- This part joins twelve stator coils into a three-phase star and passes the phases to the power socket.
- Datum: motor axis, y toward the socket.
- Coil ends: 24 pins, 0.45 mm square, parallel to the axis, 24.87 mm from it, 4.4 degrees either side of each coil's middle; coils every 30 degrees, the first on x.
- Socket leads: three tails, 0.46 x 0.7 mm, parallel to the axis at x = -4, 0 and 4, y = 28.
- The rotor and its bearing, 35 mm across, pass through the middle during assembly.
- Round it: an earthed ring, 52.8 mm inside, with a channel 15.4 mm wide through it that reaches y = 30. Bare live metal keeps 1.5 mm of air to earth.
- 200 V, 1.65 A continuous, 6.1 A peak; about 115 °C, cast in resin.
- 60,000 a year.

Twenty-four pins and three tails in fixed places suit an etched board: it replaces hand-laid links, and all joints lie on one face. FR4 1 mm thick bears the heat and is held by the resin.

The ring runs from 19 to 25.8 mm radius. The 38 mm opening lets the 35 mm rotor and bearing through with 1.5 mm all round, and the outside stays 0.6 mm inside the earthed ring, with its edge covered by the resin. Pin holes are 0.75 mm, for pins that measure 0.64 mm over their corners.

A tab 10.6 mm wide reaches out to y = 29.1 in the channel and carries the three phase holes. They are 1 mm, for tails of 0.84 mm over the corners. The top of a tail is 28.35 mm from the axis plane, so it keeps 1.65 mm to the channel's roof. The tab blends into the ring with a 1 mm radius.

The model, in CadQuery:

```python
"""Connection board."""

import math
import cadquery as cq

TEETH = 12
TERMINAL_AT = 24.8
TERMINAL_SPAN = 3.8
TERMINALS = [(TERMINAL_AT, side * TERMINAL_SPAN / 2) for side in (-1, 1)]
BOARD_T, RING_BOARD_IN_R, RING_BOARD_OUT_R, LEAD_HOLE_D = 1, 19, 25.8, 0.75
TAB_W, TAB_TOP, PHASE_PAD_Y, PHASE_HOLE_D = 10.6, 29.1, 28, 1
BLADE_PITCH = 4
PHASES = [k * BLADE_PITCH for k in (-1, 0, 1)]  # U, V, W


def polar(radius, degrees):
    return radius * math.cos(math.radians(degrees)), radius * math.sin(math.radians(degrees))


def lobed(radius, w, reach, corner, blend, thickness):
    """A disc with a tongue of width w that reaches out along +Y, blended into it."""
    root = math.sqrt(radius ** 2 - (w / 2) ** 2)
    return (
        cq.Workplane("XY")
        .moveTo(w / 2, root)
        .lineTo(w / 2, reach)
        .lineTo(-w / 2, reach)
        .lineTo(-w / 2, root)
        .threePointArc((0, -radius), (w / 2, root))
        .close()
        .extrude(thickness)
        .edges("|Z").edges("<Y").fillet(blend)
        .edges("|Z").edges(">Y").fillet(corner)
    )


def lead_places():
    """Where the terminal pins pass through the connection board: two for each coil, counted anticlockwise."""
    return [polar(math.hypot(x, y), 360 / TEETH * k + math.degrees(math.atan2(y, x))) for k in range(TEETH) for x, y in TERMINALS]


board = (
    lobed(RING_BOARD_OUT_R, TAB_W, TAB_TOP, 0.8, 1, BOARD_T)
    .faces(">Z").workplane(origin=(0, 0, 0))
    .hole(2 * RING_BOARD_IN_R)
    .faces(">Z").workplane(origin=(0, 0, 0))
    .pushPoints(lead_places())
    .hole(LEAD_HOLE_D)
    .faces(">Z").workplane(origin=(0, 0, 0))
    .pushPoints([(x, PHASE_PAD_Y) for x in PHASES])
    .hole(PHASE_HOLE_D)
)

result = board
```
